Two 6061 aluminium half-shells, 592 mm inside radius and 8 mm thick, meet at the equator of a spherical propellant tank. They can be welded only from outside, because the tank is closed by then. Their edges have a 2 mm root land and a 30° bevel each. We need something inside the joint that supports the molten root and lines the halves up. It stays in the tank for good, in liquid oxygen or methane at up to 24.5 bar, and goes through the tank's heat treatment. The nearest fitting inside lies 160 mm below the joint. Four a year.

The weld must go right through a 2 mm land with nobody inside to dress it, so the root needs metal behind it. That metal melts into the weld and ages with the tank, so it is 6061 like the shells.

A 30 x 3 mm strip rolled into a hoop does this. Its ends are butt-welded right through and dressed flush before it goes in: an open joint would leave the root bare at that spot and could start a crack in the tank's weld. Turning a ring 1.18 m across would waste nearly all of the blank. The 30 mm width gives each half-shell 15 mm to locate on.

The hoop is straight across its width while the shell is curved, so its edges touch first. I size it there: √(592² - 15²) - 0.05 = 591.76 mm outside radius. That leaves 0.05 mm at the edges and only about 0.24 mm behind the root, close enough to hold the weld pool.

Those gaps are for true shells. 0.05 mm of radius is only 0.3 mm of girth, finer than formed half-shells repeat, so 591.76 mm is a nominal size. Measure the girth inside both shells, 15 mm from the rim, and make each hoop 0.3 mm less round the outside than the smaller one, with the shrinkage of its own closing weld allowed for.

The slit behind the hoop can't be reached once the tank is closed, and oil left in it can catch fire in liquid oxygen. So hoop and half-shells are cleaned for oxygen service before they are put together, and kept clean until they are welded. The slit stays open along the hoop's edges, so no oil may get into the tank afterwards either, whether from a quench or from a pressure test.

The model below is the closed hoop at its nominal size. With its weld dressed flush it has the shape of a seamless ring, so the weld, the fit to the measured girth and the cleaning are notes in the program.

The model, in build123d:

```python
"""Backing ring: a strip rolled into a hoop, its ends butt-welded right through and dressed flush.

Hoop and half-shells are cleaned for oxygen service before they are put together.
"""

from math import sqrt
from build123d import *

TANK_R = 600
TANK_WALL = 8
BACKING_W = 30
BACKING_T = 3
TANK_IN = TANK_R - TANK_WALL


def half_section(points):
    """A turned piece's half section through (radius, z) points."""
    return Plane.XZ * Face(Wire.make_polygon(points))


def rod(*steps, bore=0):
    """A round body through (diameter, from z, to z) steps."""
    with BuildPart() as piece:
        outside = [point for d, low, high in steps for point in ((d / 2, low), (d / 2, high))]
        revolve(half_section([(bore / 2, steps[0][1]), *outside, (bore / 2, steps[-1][2])]), Axis.Z)
    return piece.part


# Nominal: each hoop is made 0.3 less round the outside than the smaller girth measured in its two shells, 15 from the rim
BACKING_R = sqrt(TANK_IN ** 2 - BACKING_W ** 2 / 4) - 0.05

result = rod((2 * BACKING_R, -BACKING_W / 2, BACKING_W / 2), bore=2 * (BACKING_R - BACKING_T))
```
